- Job: a backing that keeps the lumbar cushion and the belt's rear pad in shape on the flat metal pelvis frame of a load-carrying exoskeleton. It carries no pack weight.
- Datum: centre line, level with the two hip hinge pins. Heights are positive upward.
- Hinge pin heads: 28 mm across and 2 mm proud of the frame, at ±82 mm, height 0.
- Two M4 sleeve nuts, barrel 5.4 mm, hold this piece to the frame at ±30, height 139.
- Four more 5.4 mm barrels pass through to the frame at ±46, height -14, and ±103, height 49.
- Lumbar cushion: the part above height 78 of a disc of 121 mm radius, centred at height 65. Its cover is sewn to this piece all round the arc.
- Belt pad: 240 mm wide, heights -49 to 75, glued on. Its lower edge is an arc that rises 14 mm from the middle to each side.
- Worn against a sweating back, -30 to +50 °C.
- 200 a year.

The pads need a flat backing that weighs little and takes a needle and glue. I use 1.5 mm ABS sheet, cut on a CNC router: a flat outline needs no tool of its own. It must not go on a laser, where ABS melts at the cut and gives off hydrogen cyanide. A 3 mm cutter leaves a 1.5 mm radius in the two inner corners under the half disc, where nothing has to fit.

The top is a half disc of 127 mm radius, which leaves a 6 mm border outside the cushion for the seam. Below, the plate is 230 mm wide, and its lower edge follows the belt pad's arc, 3 mm above it. A straight edge, 3 mm above the pad's lowest point, would leave bare plate up to 6 mm below the pad near both lower corners.

Two 30 mm holes clear the pin heads by 1 mm all round, and the plate lies flat on the frame. The six fixing holes are 5.6 mm, an easy fit on the barrels.

Seven windows of 44 mm let the pads breathe and save weight. The outer pair leaves 6 mm to the edge, the narrowest strip. The plate is limp at its free edges, which suits a backing that may bend with the pads.

The part in build123d (millimetres):

```python
"""Back plate. The finished piece's origin is the centre of the half disc, 65 mm above the hinge pins; y is up, and z = 0 lies on the frame. The heights below count from the floor."""

from bisect import bisect
from itertools import accumulate, pairwise
from math import cos, dist, pi, radians
from typing import NamedTuple
from build123d import *

HIP_X = 82
REAR_HINGE_Z = 1005  # abduction axis, behind the belt
DOWEL_PRESS = 0.03
RUNNING = 0.06
T_NUT_HOLE = 5.6


class Pivot(NamedTuple):
    """A pin pressed into the inner link, a bush pressed into the outer link, and a cap screwed to the pin."""

    pin: float
    press: float
    seat: float  # bore for the bush
    bush_press: float
    screw: int
    head_d: float
    head: float
    inner: float  # thickness of the inner link
    gap: float  # between the links
    outer: float  # thickness of the outer link
    lift: float  # from the outer link to the cap
    flange_d: float
    flange: float
    cap_d: float
    cap: float
    stop_d: float
    stop_r: float

    @property
    def length(self):
        return self.inner + self.gap + self.outer + self.lift

    @property
    def bore(self):
        """Of the bush, which closes by its press."""
        return self.pin + self.bush_press + RUNNING / 2

    @property
    def stop_seat(self):
        return self.stop_d - DOWEL_PRESS


THRUST = 4
SHIM = 0.5
LARGE = Pivot(pin=20, press=0.05, seat=23, bush_press=0, screw=8, head_d=28, head=2, inner=12, gap=THRUST, outer=10, lift=THRUST - SHIM, flange_d=0, flange=0, cap_d=42, cap=6, stop_d=8, stop_r=27)
BACK_WINDOW = 44
BACK_WINDOWS = ((0, 1010), (0, 1075), (58, 1085), (72, 1138), (0, 1160))
BACK_PLATE = 1.5
LUMBAR_R = 127
LUMBAR_Z = 1070
BACK_SCREW, BELT_SCREWS = (30, 1144), ((46, 991), (103, 1054))  # from behind, so that the belt comes off with its pads; the outer ones take the shoulder straps
BACK_PAD_W = 240
BELT_FOOT = 956
BELT_HEM_R = BACK_PAD_W**2 / (8 * 14) + 14 / 2  # the belt pad's lower edge is an arc that rises 14 mm from the middle to each side
FAR = 900


class Sheet(NamedTuple):
    blank: Sketch
    thick: float
    arms: tuple = ()


def k_factor(radius, thick):
    return 0.38 if radius <= thick else 0.43 if radius <= 3 * thick else 0.5


def stations(run, thick=0):
    """Where each bend of a run starts and ends on the flat blank."""
    return list(accumulate(v for flat, angle, r in run for v in (flat, radians(abs(angle)) * (r + k_factor(r, thick) * thick))))


def spot(run, thick, along):
    """Where a place on the blank's middle line lies after bending, on the sheet's underside."""
    place, done, marks = Location(), 0, stations(run, thick)
    for (_, angle, radius), start, end in zip(run, marks[::2], marks[1::2]):
        if along <= start:
            break
        centre = thick + radius if angle > 0 else -radius
        turned = angle * min(1, (along - start) / (end - start))
        place, done = place * Pos(start - done, 0, centre) * Rot(0, -turned, 0) * Pos(0, 0, -centre), min(along, end)
    return place * Pos(along - done, 0, 0)


def band(start, end, reach):
    return Face(Wire.make_polygon([(start, -reach), (end, -reach), (end, reach), (start, reach)]))


def curled(face, run, thick):
    """The part of a blank that lies within one bend, as bent."""
    chords = [p for edge in face.edges() for p in pairwise(edge.positions([k / 240 for k in range(241)])) if abs(p[0].X - p[1].X) > 1e-7]
    first, last = min(q.X for p in chords for q in p), max(q.X for p in chords for q in p)

    def across(x):
        ys = [a.Y + (b.Y - a.Y) * (x - a.X) / (b.X - a.X) for a, b in chords if min(a.X, b.X) - 1e-6 <= x <= max(a.X, b.X) + 1e-6]
        return x, min(ys), max(ys)

    def corners(x, y0, y1, spare=0):
        return [(spot(run, thick, x) * Pos(0, y, z)).position for y, z in ((y0, -spare), (y1, -spare), (y1, thick + spare), (y0, thick + spare))]

    rows = [across(first + (last - first) * (1 - cos(k * pi / 32)) / 2) for k in range(33)]
    k = bisect(marks := stations(run, thick), (first + last) / 2)
    (_, angle, radius), low, high = run[k // 2], min(row[1] for row in rows), max(row[2] for row in rows)
    axis = Axis((spot(run, thick, first) * Pos(0, 0, thick + radius if angle > 0 else -radius)).position, (0, -angle, 0))
    sweep = abs(angle) * (last - first) / (marks[k] - marks[k - 1])
    if all(row[1] - low + high - row[2] < 1e-6 for row in rows):
        return Solid.revolve(Face(Wire.make_polygon(corners(first, low, high))), sweep, axis)
    sections, way = [corners(*row, 1) for row in rows], [0, *accumulate(dist(a, b) for a, b in pairwise(rows))]
    rails = [Edge.make_spline(list(points), parameters=way) for points in zip(*sections)]
    sides = [Face.make_surface_from_curves(a, b) for a, b in pairwise([*rails, rails[0]])]
    outline = Solid(Shell([*sides, *(Face(Wire.make_polygon(sections[end])) for end in (0, -1))]))
    return (Solid.revolve(Face(Wire.make_polygon(corners(first, low - 5, high + 5))).rotate(axis, -5), sweep + 10, axis) & outline).solid()


def formed(sheet):
    """The solid that a blank becomes."""
    base, solids = sheet.blank, []
    for arm in sheet.arms:
        frame = Pos(*arm.start) * Rot(0, 0, arm.heading)
        blank, marks = frame.inverse() * sheet.blank, [*stations(arm.run, sheet.thick), FAR]
        base = base - frame * band(marks[0], FAR, arm.reach)
        for k, (start, end) in enumerate(pairwise(marks)):
            zone = blank & band(start, end, arm.reach) if end - start > 1e-6 else None
            for face in zone.faces() if zone else ():
                flat = spot(arm.run, sheet.thick, start) * Pos(-start, 0, 0)
                solids.append(frame * (flat * formed(Sheet(face, sheet.thick, arm.then if end == FAR else ())) if k % 2 else curled(face, arm.run, sheet.thick)))
    first, *rest = [Solid.extrude(face, (0, 0, sheet.thick)) for face in base.faces()] + solids
    return first.fuse(*rest, tol=1e-4) if rest else first


def mirrored(points):
    """A right half, followed by its left half."""
    return [*points, *((-x, y) for x, y in reversed(points) if x)]


def back_plate_sheet():
    with BuildSketch() as blank:
        with Locations((0, LUMBAR_Z)):
            Circle(LUMBAR_R)
            Rectangle(2 * LUMBAR_R, LUMBAR_R, align=(Align.CENTER, Align.MIN), mode=Mode.INTERSECT)
        with Locations((0, BELT_FOOT)):
            Rectangle(BACK_PAD_W - 10, LUMBAR_Z - BELT_FOOT + 20, align=(Align.CENTER, Align.MIN))
        with Locations((0, BELT_FOOT + 3 + BELT_HEM_R)):  # the lower edge follows the belt pad's, 3 mm above it
            Circle(BELT_HEM_R, mode=Mode.INTERSECT)
        fillet(blank.vertices().filter_by_position(Axis.Y, BELT_FOOT, LUMBAR_Z - 1), 20)
        with Locations(mirrored([(HIP_X, REAR_HINGE_Z)])):
            Circle(LARGE.head_d / 2 + 1, mode=Mode.SUBTRACT)
        with Locations(mirrored(BACK_WINDOWS)):  # they let the pads breathe
            Circle(BACK_WINDOW / 2, mode=Mode.SUBTRACT)
        with Locations(mirrored([BACK_SCREW, *BELT_SCREWS])):
            Circle(T_NUT_HOLE / 2, mode=Mode.SUBTRACT)
    return Sheet(Pos(0, -LUMBAR_Z) * blank.sketch, BACK_PLATE)


sheet = back_plate_sheet()

with BuildPart() as part:
    add(formed(sheet))

result = part.part
```
